The leaning neck of a tabletop robot pivots on a horizontal 6 mm shaft, and this part carries that shaft's two flanged bearings, 6 × 19 × 6 mm with flanges 22 × 1.5 mm, in front of an upright 6 mm plate whose face is 23.4 mm behind the pivot. Between the flanges goes a hub 19 mm wide, whose corners sweep a radius of 16 mm below and in front as the neck leans from 10° back to 50° forward. On the left, a motor's plate lies against the part 19 mm from the middle, held by two M4 screws 17.4 mm behind the pivot and 6.5 mm above and below it; a belt pulls the shaft with 100 N, at peak 260 N, 38 mm left of the middle, and two parts are made a year.

The belt pulls outside both bearings, so the near one carries more than the belt does: 260 N × 51/25 is 530 N at peak. That calls for stiff cheeks and seats in line. I mill the fork from solid aluminium and bore both seats in one pass before opening the gap.

The cheeks are 8 mm thick with round noses of 13.5 mm radius. The gap is 22 mm wide. The bearings go in from inside, with their flanges against the cheeks, which leaves the 19 mm for the hub.

The base is 8 mm thick and takes four M3 screws through the upright plate, 12.6 × 19 mm apart. The left cheek runs back into the base, and there the two M4 threads have solid metal for the motor's plate. A small blind hole on top of each cheek is spare.

CAD program (build123d, mm):

```python
"""Neck fork."""

from typing import NamedTuple
from build123d import *

PITCH = {1.6: 0.35, 2: 0.4, 2.5: 0.45, 3: 0.5, 4: 0.7, 5: 0.8, 6: 1}
BUTTON = "ISO7380"
BEARING_PRESS = 0.01
UP = (0, 0, 1)
RIGHT = (1, 0, 0)
LEFT = (-1, 0, 0)
BACK = (0, -1, 0)
HANGS = (Align.CENTER, Align.CENTER, Align.MAX)
BOTH = (1, -1)
NECK_BEARING = (6, 19, 6)
FLOOR_W = 127
PLATE_T = 6
PROFILE = 25.4
POST_Y = (FLOOR_W - PROFILE) / 2
CROSS_Y = POST_Y - PROFILE / 2
NECK_Y = 61.5
FORK_BACK, FORK_BASE_T, FORK_X, FORK_R = CROSS_Y - NECK_Y, 8, (11, 19), 13.5
NECK_PLATE_T = 4


def facing(way, *points):
    """Places on a face that looks the given way."""
    return [Location(Plane(point, z_dir=way)) for point in points]


class Screws(NamedTuple):
    """A set of equal screws; each place is the seat of a head."""
    standard: str
    d: float
    length: float
    places: list

    def at(self, *frames):
        return self._replace(places=[f * place for f in frames for place in self.places])

    def seen_from(self, f):
        return self.at(f.inverse())


def block(xs, ys, zs, mode=Mode.ADD):
    with Locations((min(xs), min(ys), min(zs))):
        Box(*[max(span) - min(span) for span in (xs, ys, zs)], align=Align.MIN, mode=mode)


def about(size, middle=0):
    return middle - size / 2, middle + size / 2


def bore(places, d, depth, lead_in=0):
    with Locations(*places):
        Cylinder(d / 2, depth, align=HANGS, mode=Mode.SUBTRACT)
        if lead_in:
            Cone(d / 2, d / 2 + lead_in, lead_in, align=HANGS, mode=Mode.SUBTRACT)


def tapped(screws, through=None):
    """Threads for the screws: through to that depth under their heads, or blind with the tap's run-out."""
    pitch = PITCH[screws.d]
    bore(screws.places, screws.d, through or screws.length + 1.6 * pitch)
    if not through:
        bore(screws.places, screws.d - pitch, screws.length + 3.4 * pitch)


FORK_SCREWS = Screws(BUTTON, 3, 12, facing(BACK, *[(x * 6.3, FORK_BACK - PLATE_T, z * 9.5) for x in BOTH for z in BOTH]))
NECK_PLATE_SCREWS = Screws(BUTTON, 4, 10, facing(LEFT, *[(-FORK_X[1] - NECK_PLATE_T, FORK_BACK + 6, z * 6.5) for z in BOTH]))


def arch(plane, centre, radius, reach, toward):
    """A round nose about the centre, whose straight flanks run that far toward an angle."""
    with BuildSketch(plane) as outline:
        with Locations(Location(centre, toward)):
            Circle(radius)
            Rectangle(reach, 2 * radius, align=(Align.MIN, Align.CENTER))
    return outline.sketch


inner, outer = FORK_X
with BuildPart() as fork:
    extrude(arch(Plane.YZ, (0, 0), FORK_R, -FORK_BACK, 180), outer, both=True)
    block(about(2 * inner), (FORK_BACK + FORK_BASE_T, FORK_R), about(2 * FORK_R), Mode.SUBTRACT)
    bore(facing(RIGHT, (outer, 0, 0)), NECK_BEARING[1] - BEARING_PRESS, 2 * outer)
    tapped(FORK_SCREWS, PLATE_T + FORK_BASE_T)
    tapped(NECK_PLATE_SCREWS)
    bore(facing(UP, *[(side * (inner + outer) / 2, FORK_BACK / 2, FORK_R) for side in BOTH]), 2.5, 3)  # spare holes

result = fork.part
```
